The cleaning roller of a robot vacuum needs a removable cover below it that holds it in and keeps cables out. Datum: floor under the robot's centre, y to the rear, z up. The roller, 40 mm across, has its axis at y 14, z 20 and runs from x −75 to 77. Its floating frame has a flat sole at z 6 and four ledges, 9 mm wide, at x ±76, whose outer faces lie 24.6 mm ahead of and behind the axis and whose tops are at z 17. The inner faces of its end walls are at x ±81, and its gear case starts at x 85 and hangs down to z 4. The bearing cap at x −82, 12 mm wide, must be held up at z 14. The chassis opening runs from x −90 to 102 and y −21.2 to 44, with the belly at z 9.5. Door strips 8 mm high must lift the frame, not catch it. A rubber wiper will be moulded on behind the roller. Owners take the guard off by hand, often. 100,000 a year.

Owners remove it without tools, so four sprung hooks are moulded on. Each catches about 11 mm above the plate, is 1.55 mm thick at its root and gives way by about 0.7 mm. The strain is 1.5 × 1.55 × 0.7 / 11.6² = 1.2 %, which ABS takes repeatedly. A window under each hook lets the mould form its barb without a slide.

The plate fills z 3.5 to 6. Its opening is 155 × 31 mm, which clears the roller's ends by 1.5 mm while the bristles reach the floor. With nothing across that opening, a cable that slips under the plate would lie against the bristles over a free length of up to 155 mm. Five bars therefore run from front to back, 2.5 mm wide, as thick as the plate and 26 mm apart, and leave it 24.3 mm at most. Their tops lie 14 mm from the roller's axis, inside its sweep, so the roller's designer is asked for a gap 5 mm wide in the fins and bristles over each bar, at x −51, −25, 1, 27 and 53, down to 13 mm from the axis. The roller doesn't sweep those five strips of floor, which are left to the air and the wiper.

In front, an apron climbs from z 3.5 to 10.1, just above the belly's level, and ends 0.6 mm from the chassis. A door strip therefore meets a ramp and lifts the frame.

A small wall rises to z 14 and holds the bearing cap up. Lugs inside the frame's ends stop the guard from sliding sideways. Behind the roller a groove with eight slots lets the wiper's rubber flow through and lock itself in.

CAD program (FreeCAD, mm):

```python
"""Roller guard."""

from math import radians, tan
import FreeCAD as App
import Part
from FreeCAD import Vector

THIN = 2.0
DRAFT, DEEP, SHUT_OFF = 1.0, 0.6, 3.5  # degrees: usual, on deep walls, and where a mould's parting steps
PLAY = 0.2
SIDES = (1, -1)
BELLY = 9.5
BAY_FRONT = -21.2
ROLLER_Y = 14
ROLLER_Z = 20
ROLLER_FROM = -75
ROLLER_TO = 77
TUNNEL_R = 21.3
TUNNEL_X = 81
SOLE = 6
GUARD_UNDER = 3.5
CASE_X = 85
GUARD_HOOK_X, GUARD_CATCH = 76, 17
WIPER_X, WIPER_Y, WIPER_T, WIPER_KEYS = 70, ROLLER_Y + TUNNEL_R + 1, 1.4, 8


def slab(corners, start, end):
    """The profile through corners (y, z), extruded along x from start to end."""
    points = [Vector(start, y, z) for y, z in corners]
    return Part.Face(Part.makePolygon(points + points[:1])).extrude(Vector(end - start, 0, 0))


def block(x0, x1, y0, y1, start, end, draft=0, r=0):
    """A block from start to end in z, narrowing by the draft, or with its upright edges rounded."""
    x0, x1 = sorted((x0, x1))
    y0, y1 = sorted((y0, y1))
    bottom, top = sorted((start, end))
    if draft:
        inset = (top - bottom) * tan(radians(draft))
        low, high = (0, inset) if start < end else (inset, 0)
        # A wedge narrows along y, so it is turned upright
        wedge = Part.makeWedge(x0 + low, bottom, -y1 + low, -y1 + high, x0 + high,
                               x1 - low, top, -y0 - low, -y0 - high, x1 - high)
        return wedge.rotated(Vector(0, 0, 0), Vector(1, 0, 0), 90)
    box = Part.makeBox(x1 - x0, y1 - y0, top - bottom, Vector(x0, y0, bottom))
    if r:
        box = box.makeFillet(r, [e for e in box.Edges if e.BoundBox.ZLength > (top - bottom) / 2])
    return box


def both(*solids):
    """The features, and their mirror images on the robot's other side."""
    return [*solids, *(s.mirror(Vector(0, 0, 0), Vector(1, 0, 0)) for s in solids)]


CATCH_Y = TUNNEL_R + 3.3


def wiper_root():
    """A head along the guard's top, and the keys that pass through it between bridges."""
    pitch = 2 * WIPER_X / WIPER_KEYS
    keys = [block(x + 1.5, x + pitch - 1.5, WIPER_Y - WIPER_T / 2, WIPER_Y + WIPER_T / 2, GUARD_UNDER, SOLE - 1) for x in (pitch * k - WIPER_X for k in range(WIPER_KEYS))]
    return [block(-WIPER_X, WIPER_X, WIPER_Y - 1.6, WIPER_Y + 1.6, SOLE - 1, SOLE), *keys]


GUARD_HALF, GUARD_STEM, GUARD_BARB, GUARD_WINDOW = CATCH_Y + 3, CATCH_Y + 0.15, 0.75, 1.5
GUARD_APRON = [(ROLLER_Y - GUARD_HALF + 0.2, SOLE), (BAY_FRONT + 0.7, BELLY + 2.4), (BAY_FRONT + 0.6, BELLY + 0.6)]
GUARD_BAR_XS, GUARD_BAR_W = range(-51, 54, 26), 2.5  # the roller's fins and bristles need a gap 5 wide over each


def guard_hooks(*corners):
    """A profile of (y from the stem, z) at the place of each hook, tapering as the hooks do."""
    taper = block(GUARD_HOOK_X - 4.3, GUARD_HOOK_X + 4.3, -50, 80, SOLE, 30, SHUT_OFF)
    return both(*(slab([(ROLLER_Y + s * (GUARD_STEM + y), z) for y, z in corners], GUARD_HOOK_X - 5, GUARD_HOOK_X + 5).common(taper) for s in SIDES))


def make_roller_guard():
    half = GUARD_HALF
    # Its apron rises into the belly, so that a sill lifts the frame
    side = [*GUARD_APRON, (ROLLER_Y - half + 1.1, GUARD_UNDER), (ROLLER_Y + half - 2, GUARD_UNDER), (ROLLER_Y + half, SOLE - 1.2), (ROLLER_Y + half, SOLE)]
    guard = slab(side, -TUNNEL_X - 4, CASE_X - 0.3).common(block(-TUNNEL_X - 4, CASE_X - 0.3, -50, 80, BELLY + 3, 0, DEEP))
    guard = guard.cut([block(ROLLER_FROM - 1.5, ROLLER_TO + 1.5, ROLLER_Y - 15.5, ROLLER_Y + 15.5, SOLE, GUARD_UNDER, r=1), *wiper_root()])
    guard = guard.fuse([block(x - GUARD_BAR_W / 2, x + GUARD_BAR_W / 2, ROLLER_Y - 16, ROLLER_Y + 16, GUARD_UNDER, SOLE, DRAFT) for x in GUARD_BAR_XS]).removeSplitter()  # bars keep cables out
    guard = guard.fuse(block(-TUNNEL_X - THIN, -TUNNEL_X, ROLLER_Y - 5.9, ROLLER_Y + 5.9, SOLE, ROLLER_Z - 6.05, DRAFT))  # holds the idle cap up
    guard = guard.fuse([block(e * (TUNNEL_X - 1.7), e * (TUNNEL_X - PLAY), ROLLER_Y + s * 16, ROLLER_Y + s * 20, SOLE, SOLE + 2, 5) for e in SIDES for s in SIDES])  # lugs inside the frame's ends keep it from sliding
    # Four hooks, each over a window for its steel; their ramps let go at about 15 N each
    guard = guard.fuse(guard_hooks((0.15, SOLE), (1.7, SOLE), (1.4, GUARD_CATCH + 3), (0.4, GUARD_CATCH + 3), (-GUARD_BARB, GUARD_CATCH + 1), (-GUARD_BARB, GUARD_CATCH + 0.6), (0, GUARD_CATCH - 0.15)))
    guard = guard.cut(both(*(block(GUARD_HOOK_X - 4.3, GUARD_HOOK_X + 4.3, ROLLER_Y + s * (GUARD_STEM - GUARD_WINDOW), ROLLER_Y + s * (GUARD_STEM + 0.15), SOLE, GUARD_UNDER) for s in SIDES)))
    return guard.removeSplitter()


result = make_roller_guard()
Part.show(result)
```
